This pan closes a pavement robot from below and keeps spray from four steered wheels off the frame. From the robot's centre at ground level (x to the left, y to the rear), the 250 x 66 mm tyres stand at x ±224, y ±205, steer ±100° and rise 22 mm (beyond 9° of lock the robot only creeps, and 9 mm must be free), hung from heads above them; M5 screws enter steel brackets, whose feet lie at z 95, at x ±141, y ±34 and x ±45, y ±235, and two feet of the side panels, screwed at x ±245, y 0, come in through the flanks. Four screws at x ±176, y ±328 are driven from below, through the deck into bosses of the front and rear panels. The body panels around it leave 529 x 721 mm inside, the deck lies at z 285, the battery leaves at the rear through a 200 x 130 mm hatch plate centred at z 200, and 200 pans a year must stand stones, rain and -10 to +40 °C.

One large, thin tub with four wheel wells, 200 times a year, suits vacuum forming: a one-sided mould is cheap, and 3 mm ASA stands weather and knocks. The sheet must start thicker: the tub's 0.8 m² are drawn from a mouth of 0.36 m², 2.2 times less, so a 3 mm sheet would end at 1.4 mm on average. Walls of 3 mm take 3 × 2.2 = 6.6 mm, so a 7 mm sheet.

Forming sets the shape. The outer walls have 1° of draft and the wells 1.5°. The floor turns up at the ends with a 42 mm radius and the wells' ceilings are blended with 18 mm, because sheet thins in sharp corners. The underside lies at 92 mm, so the floor meets the brackets at 95.

A router then opens the ceilings, about 120 x 170 mm each, where tyres rise and their brackets pass. It cuts 204 x 134 mm at the rear for the hatch, and a 70 x 48 mm window in each flank for the panel's foot. Four 11 mm holes in the ceilings let a driver up to the screws of the front and rear panels. Some spray comes up through the tyres' openings, so the steering heads, leads and deck above them must bear it.

Screw holes are 7 mm for M5. ASA shrinks more than steel: 235 × 83·10⁻⁶ × 30 K = 0.6 mm at the farthest bracket, and the holes give 1 mm. Two more holes drain the floor.

The model, in build123d:

```python
"""Underbody."""

from collections import defaultdict
from functools import cache
from build123d import *

HALF_WIDTH, HALF_LENGTH = 268, 364
FLANK_BOW, END_BOW, CORNER = 6000, 1150, 52
WALL = 3
BOND = 0.1
BELLY = 92
LIP = 257
CREASE = 295
DRAFT = 1
FRONT_ARCH = (-180, 136)
NOSE_HALF, NOSE_ROUND, WELL_X, WELL_BLEND = 156, 42, 94, 18
NOSE_RECESS = (99, 141, 6)  # half width, top and depth
TUB_TOP, WELL_OPENING = 277, 85
TRAY_HALF = 82
CHEEK_T = 4
CHEEK_GAP = 38.6
GUSSET_GAP = 28
BELLY_Y, BELLY_SCREW, FOOT_SCREW = 255, 45, 20
HEM_SCREW = 342
HEM_TURN = 9
ACCESS = 9
SILL_SCREW = 245
SILL_WINDOW = (70, 48, 8)
SILL_WINDOW_X = 252
SILL_WINDOW_Z = BELLY + WALL - 0.7 + SILL_WINDOW[1] / 2
HATCH_Z = 200
HATCH_OPENING = (204, 134, 8)
TRACK = 448
WHEELBASE = 410
DECK_EDGE = TRACK / 2 - CHEEK_GAP / 2 - CHEEK_T
CUT, KEEP = Mode.SUBTRACT, Mode.INTERSECT
FAR = 900


def corners_of(wide, high, about=(0, 0)):
    return [(about[0] + i * wide / 2, about[1] + j * high / 2) for i in (-1, 1) for j in (-1, 1)]


def pair(x, y):
    return [(-x, y), (x, y)]


def rod(d, start, end, at=((0, 0),), on=Plane.XY, mode=Mode.ADD):
    with BuildSketch(on.offset(start)) as sketch:
        with Locations(*at):
            Circle(d / 2)
    extrude(sketch.sketch, end - start, dir=on.z_dir, mode=mode)


def holes(d, start, end, at=((0, 0),), on=Plane.XY):
    rod(d, start, end, at, on, CUT)


def pad(wide, high, start, end, at=((0, 0),), radius=0, on=Plane.XY, mode=Mode.ADD):
    with BuildSketch(on.offset(start)) as sketch:
        with Locations(*at):
            if radius == high / 2:
                SlotOverall(wide, high)
            elif radius:
                RectangleRounded(wide, high, radius)
            else:
                Rectangle(wide, high)
    extrude(sketch.sketch, end - start, dir=on.z_dir, mode=mode)


def outline(corners, on=Plane.XY):
    """A sketch through corners (u, v), or (u, v, radius) where they are rounded."""
    with BuildSketch(on) as sketch:
        Polygon(*[corner[:2] for corner in corners], align=None)
        for u, v, radius in (corner for corner in corners if len(corner) == 3):
            fillet(sketch.vertices().sort_by_distance((u, v, 0))[0], radius)
    return sketch.sketch


def prism(corners, start, end, on=Plane.XY, mode=Mode.ADD):
    extrude(outline(corners, on.offset(start)), end - start, dir=on.z_dir, mode=mode)


def ridges(part):
    faces, found = defaultdict(list), []
    for face in part.faces():
        for edge in face.edges():
            faces[edge].append(face)
    for edge, beside in faces.items():
        one, other = (face.normal_at(edge @ 0.5) for face in (beside[0], beside[-1]))
        if one.get_angle(other) > 5 and not part.solid().is_inside(edge @ 0.5 + (one - other).normalized() * 0.3):
            found.append(edge)
    return found


def edges_at(part, z):
    return [e for e in part.edges() if abs(e.bounding_box().min.Z - z) < 0.01 and abs(e.bounding_box().max.Z - z) < 0.01]


def plan(inset, z):
    """The body from above: bowed ends and flanks, round corners."""
    with BuildSketch(Plane.XY.offset(z)) as sketch:
        Rectangle(FAR, FAR)
        for side in (-1, 1):
            with Locations((side * (FLANK_BOW - HALF_WIDTH), 0)):
                Circle(FLANK_BOW - inset, mode=KEEP)
            with Locations((0, side * (END_BOW - HALF_LENGTH))):
                Circle(END_BOW - inset, mode=KEEP)
        fillet([v for v in sketch.vertices() if abs(v.Y) > 1], CORNER - inset)
    return sketch.sketch


def hem_frames():
    """The front panel's two bosses, turned about the centre of its bow."""
    centre = END_BOW - HALF_LENGTH
    return [Pos(0, centre) * Rot(0, 0, side * HEM_TURN) * Pos(0, -centre) for side in (-1, 1)]


def hem_screws():
    x, y, _ = (hem_frames()[0] * Pos(0, -HEM_SCREW)).position
    return corners_of(2 * x, 2 * y)


def wheel_well(grow):
    """The room in which the rear left wheel steers."""
    y, z = -FRONT_ARCH[0], FRONT_ARCH[1]
    reach, middle = LIP - z + grow, WHEELBASE / 2
    with BuildPart() as part:
        with BuildSketch(Plane.XY.offset(TUB_TOP)) as sweep_room:
            add(outline([(NOSE_HALF + 2, 420), (NOSE_HALF + 2, middle + 122, 20), (WELL_X + 2, middle + 62, 70),
                         (WELL_X + 2, middle - 62, 70), (215, 25), (340, 25), (340, 420)]))
            offset(amount=grow, kind=Kind.INTERSECTION)
        extrude(sweep_room.sketch, TUB_TOP - 60, dir=(0, 0, -1))
        draft(part.faces().filter_by(Axis.Z, reverse=True), Plane.XY.offset(TUB_TOP), 1.5)
        prism([(y - reach - 3, 50), (y - reach + 3, LIP + grow, reach), (FAR, LIP + grow), (FAR, 50)], 0, FAR, Plane.YZ, KEEP)
        ceiling = [e for e in ridges(part) if e.bounding_box().max.Z > z and e.bounding_box().min.X < 200 and e.center().Y < 410]
        fillet(ceiling, WELL_BLEND + grow)
    return part.part


@cache
def tub(inset):
    with BuildPart() as part:
        extrude(plan(WALL + 3 * BOND + inset, BELLY - 10), CREASE - BELLY + 5)
        draft(part.faces().filter_by(Axis.Z, reverse=True), Plane.XY.offset(CREASE), -DRAFT)
        split(bisect_by=Plane.XY.offset(BELLY + inset))
        well = wheel_well(inset)
        for each in (well, well.mirror(Plane.YZ), well.mirror(Plane.XZ), well.rotate(Axis.Z, 180)):
            add(each, mode=CUT)
        fillet([e for e in edges_at(part, BELLY + inset) if abs(e.center().X) < 1], NOSE_ROUND - inset)
        fillet(ridges(part), 8 - inset)
        behind = part.part.moved(Pos(0, NOSE_RECESS[2], 0))
        with BuildPart(mode=CUT) as recess:
            floor, middle = 16 - HALF_LENGTH, BELLY + NOSE_ROUND
            for depth in (-14, 2):
                half, top, corner = (size - 2.4 * depth for size in (*NOSE_RECESS[:2], 8))
                with BuildSketch(Plane.XZ.offset(-floor - depth - 1.08 * inset)):
                    add(outline([(-half, 60), (-half, top, corner), (half, top, corner), (half, 60)]))
            loft()
            split(bisect_by=Plane.XY.offset(middle))
            section, bend = recess.faces().sort_by(Axis.Z)[0], Axis((0, floor + NOSE_ROUND + 2, middle), (1, 0, 0))
            loft([section.rotate(bend, angle) for angle in range(0, 120, 15)])
            add(behind, mode=CUT)
    return part.part


def well_openings():
    """The tyres rise through these, close inside the tub's wall"""
    inside = plan(2 * WALL + 1.2, 0)
    with BuildPart() as part:
        with BuildSketch(Plane.XY.offset(LIP - 40)) as sketch:
            with Locations(*corners_of(TRACK - WELL_OPENING + 40, WHEELBASE)):
                RectangleRounded(WELL_OPENING + 40, 2 * WELL_OPENING, 42)
            add(inside, mode=KEEP)
            fillet([v for v in sketch.vertices() if abs(v.X) > TRACK / 2], 20)
        extrude(amount=50)
    return part.part


def belly_screws():
    middle, foot = (TRAY_HALF + DECK_EDGE) / 2, GUSSET_GAP / 2 + FOOT_SCREW
    return [(side * x, side * y) for side in (1, -1) for x, y in ((middle, -foot), (middle, foot), *pair(BELLY_SCREW, BELLY_Y - FOOT_SCREW))]


with BuildPart() as part:
    add(tub(0))
    add(tub(WALL), mode=CUT)
    split(bisect_by=Plane.XY.offset(TUB_TOP), keep=Keep.BOTTOM)
    add(well_openings(), mode=CUT)
    for side in (-1, 1):  # the side panels' feet enter here
        pad(*SILL_WINDOW[:2], side * SILL_WINDOW_X, side * FAR, [(0, SILL_WINDOW_Z)], SILL_WINDOW[2], Plane.YZ, CUT)
    pad(*HATCH_OPENING[:2], -300, -FAR, [(0, HATCH_Z)], HATCH_OPENING[2], Plane.XZ, CUT)  # battery hatch
    holes(7, BELLY, BELLY + WALL, belly_screws() + pair(SILL_SCREW, 0) + [(0, -180), (0, 180)])  # screws and two drains
    holes(ACCESS + 2, LIP - 5, TUB_TOP, hem_screws())

result = part.part
```
